- One of two upright walls that carry the tilting cradle of a 7 t welding positioner. 12 a year.
- Datum: the tilt axis. It stands on a leg whose top is 805 mm below.
- Trunnion housing on the axis: spigot 146.03 mm. Load about 60 kN.
- Cross-shaft housing 652 behind and 277 below: spigot 183.85, six M12 screws on a 210 circle. Load about 40 kN.
- M30 lifting eye 345 behind, level with the axis.
- Gear guard: four M8 screws, at 422 behind (430 and 160 below), and at 490 and 820 behind (62 below).
- A 10 mm edging strip is welded round the front, top and rear; its outside ends 1,340 behind.
- The table tilts forward from level to 135°. The underside of its rim passes 150 from the axis.
- The wall's foot must start at least 380 behind the axis, to leave room for the job.

The trunnion stands well ahead of the foot, so the wall is a bracket. I cut it from 25 mm S355 by laser.

At 135° the table lies at 45°, so the front edge slopes at 45° too. With its strip it passes 95 from the axis, which leaves 55 to the table's rim. The nose is rounded at 85 about the axis; that leaves 12 mm of plate round the trunnion seat, and the strip backs it up. The slope ends in a short upright 395 behind the axis. Bending is worst 205 behind the axis, where the wall is 410 deep: 60 kN × 205 mm on 25 × 410² / 6 gives only 18 MPa.

The trunnion seat is bored to 146.00, so the housing presses in with 0.03. The shaft housing's seat is 184, which locates its spigot with 0.15 of play. Both are bored in one set-up after the strip is welded on, since welding would pull finished bores out of place. The guard's and housing's screws go into threads in the plate.

The part in build123d (millimetres):

```python
"""Far wall. The origin is on the floor, 1000 below the tilt axis: x to the rear, y up, z from the outer face toward the cradle."""

from collections import namedtuple
from math import cos, radians, sin, sqrt, tan
from build123d import *

Bore = namedtuple("Bore", "d depth tapped", defaults=(None, False))


def polar(radius, angle, centre=(0, 0)):
    return centre[0] + radius * cos(radians(angle)), centre[1] + radius * sin(radians(angle))


def circle(radius, count, first=0, centre=(0, 0)):
    return [polar(radius, first + k * 360 / count, centre) for k in range(count)]


PITCH = {3: 0.5, 4: 0.7, 5: 0.8, 6: 1, 8: 1.25, 10: 1.5, 12: 1.75, 16: 2, 20: 2.5, 24: 3, 30: 3.5}  # ISO 261
CORE = {3: 2.5, 4: 3.3, 5: 4.2, 6: 5, 8: 6.8, 10: 8.5, 12: 10.2, 16: 14, 20: 17.5, 24: 21, 30: 26.5}
AXIS_Z = 1000
MODULE = 6
SECTOR_TEETH, TILT_PINION_TEETH = 206, 30


def centres(one, other):
    return MODULE * (one + other) / 2


LEG_H = 180
REAR = 1340
FOOT_T = 15
BASE_TOP = FOOT_T + LEG_H
WALL_T = 25
FLANGE_T = 10
WALL_FRONT, NOSE_R, KNEE_R, CORNER_R = 385, 95, 15, 30
WALL_TOP = AXIS_Z + NOSE_R
PANEL_Y = 440
EYE_AT = (345, AXIS_Z)
EYE_THREAD = 30
WALL_GLANDS = [(960, 270), (1040, 270)]
WALL_GLAND_HOLE = 40
TRUNNION_SEAT = 146
SWITCH_ANGLES = (-20, -42)
SWITCH_POSTS = [polar(r, sum(SWITCH_ANGLES) / 2) for r in (200, 245)]
SHAFT_ANGLE = -23
SHAFT_AT = polar(centres(SECTOR_TEETH, TILT_PINION_TEETH), SHAFT_ANGLE, (0, AXIS_Z))
HOUSING_SEAT = 184
HOUSING_SCREWS = circle(105, 6, 30)
SHIELD_TOP = 920
SHIELD_SCREWS = [*[(PANEL_Y - 18, z) for z in (570, 840)], *[(y, SHIELD_TOP + 18) for y in (490, 820)]]
CAB_Y = 1005
CAB_Z = 687.5
WALL_EARTH_AT = (30, -280)


def radial(*points):
    """A sketch of (radius, z) points, to be revolved about z."""
    with BuildSketch(Plane.XZ) as sketch:
        Polygon(*points, align=None)
    return sketch.sketch


def drill_depth(hole):
    return hole.depth + 4 * PITCH[hole.d] * hole.tapped


def drill(hole, *places):
    """Holes into the face at each place, along its -z. A blind thread has its core hole and the drill's point below it."""
    r = hole.d / 2
    if hole.depth is None:
        with Locations(*places):
            Hole(r)
        return
    core, deep = CORE[hole.d] / 2, drill_depth(hole)
    shape = radial((0, 2), (r, 2), (r, -hole.depth), (core, -hole.depth), (core, -deep), (0, -deep - core * tan(radians(31))))
    with Locations(*places):
        add(Solid.revolve(shape.face(), 360, Axis.Z), mode=Mode.SUBTRACT)


def wall_corners(inset):
    """The corners of a wall's edge, so far inside the flange's outer face, and their radii."""
    slope = AXIS_Z - (NOSE_R - inset) * sqrt(2)
    front, top, rear = WALL_FRONT + inset, WALL_TOP - inset, REAR - inset
    return [(front, BASE_TOP), (front, slope - front), (slope - top, top), (rear, top), (rear, BASE_TOP)], [KNEE_R + inset, NOSE_R - inset, CORNER_R - inset]


def wall_holes(near):
    """Thread and place of the small tapped holes of a wall."""
    housing = [(12, (SHAFT_AT[0] + y, SHAFT_AT[1] + z)) for y, z in HOUSING_SCREWS]
    outside = [*[(y, AXIS_Z + z) for y, z in SWITCH_POSTS], (CAB_Y + WALL_EARTH_AT[0], CAB_Z + WALL_EARTH_AT[1])]
    return housing + [(8, at) for at in (outside if near else SHIELD_SCREWS)]


near = False

points, radii = wall_corners(FLANGE_T)
with BuildPart() as plate:
    with BuildSketch():
        with BuildLine():
            FilletPolyline(*points, radius=radii)
            Line(points[-1], points[0])
        make_face()
    extrude(amount=WALL_T)
    drill(Bore(TRUNNION_SEAT), (0, AXIS_Z))
    drill(Bore(HOUSING_SEAT), SHAFT_AT)
    drill(Bore(EYE_THREAD), EYE_AT)
    for thread, at in wall_holes(near):
        drill(Bore(thread), at)
    if near:
        drill(Bore(WALL_GLAND_HOLE), *WALL_GLANDS)

result = plate.part
```
